Flaps and ailerons of a drone are built up from lengths of 355 mm with a 105 mm chord, and this is the length in each that the servo drives. It turns on an 8 mm tube in two hinge eyes, each 8 mm wide and 120 mm either side of its middle; a ball link, 6 mm wide at the ball, pulls fore and aft 30 mm below the hinge line, its near face 19 mm to one side of the middle. When the servo stalls it pulls with 188 N at mid travel, and with 250 N when a flap is 35° down and the servo's arm has turned 41°. Neighbouring lengths join at the ends on two 6 x 20 mm wooden dowels, 11 and 45 mm behind the hinge line, the tube must be kept from sliding out, the wing's underside is level, and 40 are needed a year.

A hollow wedge with notches, ribs and a lever in one piece is a natural job for sintered PA12. The skin is 0.9 mm, with 1.5 mm ribs at the ends and beside each hinge notch, and a 10 mm hole right through lets the powder out.

The horn is 6 mm thick and grows out of a solid rib as thick as itself. Near its root it is about 16 mm wide, measured square to its slant: 188 N x 16 mm / 256 mm³ is 12 MPa, which nylon bears. But the link pulls beside the middle of the horn's thickness, and bends it sideways too. This is worst with the flap fully down, when the pull runs almost along the horn. Just behind the eye, where it is about 11 mm wide, a horn 4 mm thick would see 250 N x 5 mm / 29.3 mm³, or 42.7 MPa, and the pull itself would add 250 N / 44 mm², or 5.7 MPa. At some 48 MPa sintered PA12 breaks, so that horn would be too weak for a stalled servo. With 6 mm, growing away from the link, 250 N x 6 mm / 66 mm³ and 250 N / 66 mm² make 27 MPa. The ball takes an M3 x 20 screw, which reaches through ball, horn and lock nut. The wedge is drooped 6.6° about the hinge, so that its underside runs level with the wing while the horn's eye stays straight below the hinge line.

One notch has 0.3 mm of play on each side and locates the surface. The other has 2 mm, so that a long wing and a plastic surface can grow differently without binding. A small screw from below enters the hinge tube and locks it.

CAD program (FreeCAD, mm):

```python
"""Wing horn segment."""

import math
import FreeCAD as App
import Part
from FreeCAD import Vector

GLUE = 0.1
PILOT = 2.3
HALF = 14  # the wing's flat underside lies this far below the hinge line
CONTROL_CHORD = 105
NOSE_R = 13
EDGE_R = 0.9
PEG, PEG_XS = (6, 20), (-11, -45)  # beech dowels, that key the segments of a surface to each other: diameter and length, and their x
SEGMENT = 355
SEGMENT_WALL = 0.9
HINGE_TUBE = (8, 1)
HINGE_W = 8
HINGE_SPREAD = 120
HINGE_FIT, HINGE_FLOAT, PIN_LOCK = 0.3, 2, 10.5  # side play of the one hinge that locates a surface, and of the others; seat of the screw that locks the tube
ARM_R = 26
HORN_R = 30
HORN_T = 6  # thickness of horn and rib, away from the link, whose pull also bends them sideways
ARM_ZS = (13, 17)
SERVO_AT = (80, -2, ARM_R - HORN_R)
SIDES = (-1, 1)


def rod(diameter, start, end):
    way = Vector(*end) - Vector(*start)
    return Part.makeCylinder(diameter / 2, way.Length, Vector(*start), way)


DROOP = math.degrees(math.asin((NOSE_R - EDGE_R) / CONTROL_CHORD))  # lays a wing surface's underside level


def wedge(chord, inset=0):
    """Section of a control surface in the XZ plane: a round nose about the hinge line and straight flanks."""
    r, lean, tip = NOSE_R - inset, math.asin((NOSE_R - EDGE_R) / chord), EDGE_R
    x, z, end = -r * math.sin(lean), r * math.cos(lean), -(r - tip * math.cos(lean)) / math.sin(lean)
    nose = Part.Arc(Vector(x, 0, -z), Vector(r, 0, 0), Vector(x, 0, z)).toShape()
    flanks = Part.makePolygon([Vector(x, 0, z), Vector(end, 0, tip), Vector(end, 0, -tip), Vector(x, 0, -z)])
    return Part.Face(Part.Wire([nose] + flanks.Edges))


length = SEGMENT
chord = CONTROL_CHORD
droop = DROOP
spread = HINGE_SPREAD

plays, wall, half = {-spread: HINGE_FIT, spread: HINGE_FLOAT} if spread else {0: HINGE_FLOAT}, 1.5, (length - GLUE) / 2
horn = (SERVO_AT[1] - ARM_ZS[1], SERVO_AT[1] - ARM_ZS[1] + HORN_T)
ribs = sorted([wall - half, half - wall, *(y + u * (HINGE_W / 2 + play + wall) for y, play in plays.items() for u in SIDES), *((*horn, -4.5, 4.5) if spread else ())])
lean, bore = (Vector(0, 0, 0), Vector(0, 1, 0), -droop), HINGE_TUBE[0] / 2 + GLUE

part = wedge(chord).translated(Vector(0, -half, 0)).extrude(Vector(0, 2 * half, 0)).rotated(*lean)
for start, end in zip(ribs[::2], ribs[1::2]):
    pocket = wedge(chord, SEGMENT_WALL).translated(Vector(0, start, 0)).extrude(Vector(0, end - start, 0))
    part = part.cut(pocket.rotated(*lean))
for y, play in plays.items():
    width = HINGE_W + 2 * play
    corner = Vector(-HINGE_TUBE[0] - 0.5, y - width / 2, -1.5 * NOSE_R)
    part = part.cut(Part.makeBox(3 * NOSE_R, width, 3 * NOSE_R, corner))
part = part.cut(rod(2 * bore, (0, -length, 0), (0, length, 0)))
rims = [e for e in part.Edges if isinstance(e.Curve, Part.Circle) and abs(e.Curve.Radius - bore) < 0.01]
part = part.makeChamfer(0.5, rims)

if spread:
    outline = [(-14, -6), (-44, -4), (-3.2, -HORN_R - 4.4), (4.2, 3.5 - HORN_R), (-14, -6)]
    arm = Part.Face(Part.makePolygon([Vector(x, horn[0], z) for x, z in outline])).extrude(Vector(0, horn[1] - horn[0], 0))
    eye = (0, horn[0], -HORN_R), (0, horn[1], -HORN_R)
    arm = arm.fuse(rod(2 * 5.5, *eye)).cut(rod(2 * 1.55, *eye))
    part = part.fuse(arm).removeSplitter()
    part = part.cut(rod(PILOT, (0, 0, 0), (0, 0, -HALF)))
    part = part.cut(rod(6.2, (0, 0, -PIN_LOCK), (0, 0, -HALF)))

for x in PEG_XS:
    for u in SIDES:
        part = part.cut(rod(PEG[0] + 2 * GLUE, (x, u * length, 0), (x, u * (half - 2 * wall), 0)).rotated(*lean))
part = part.cut(rod(10, (-22, -length, 0), (-22, length, 0)).rotated(*lean))  # lets the powder out

result = part.removeSplitter()
Part.show(result)
```
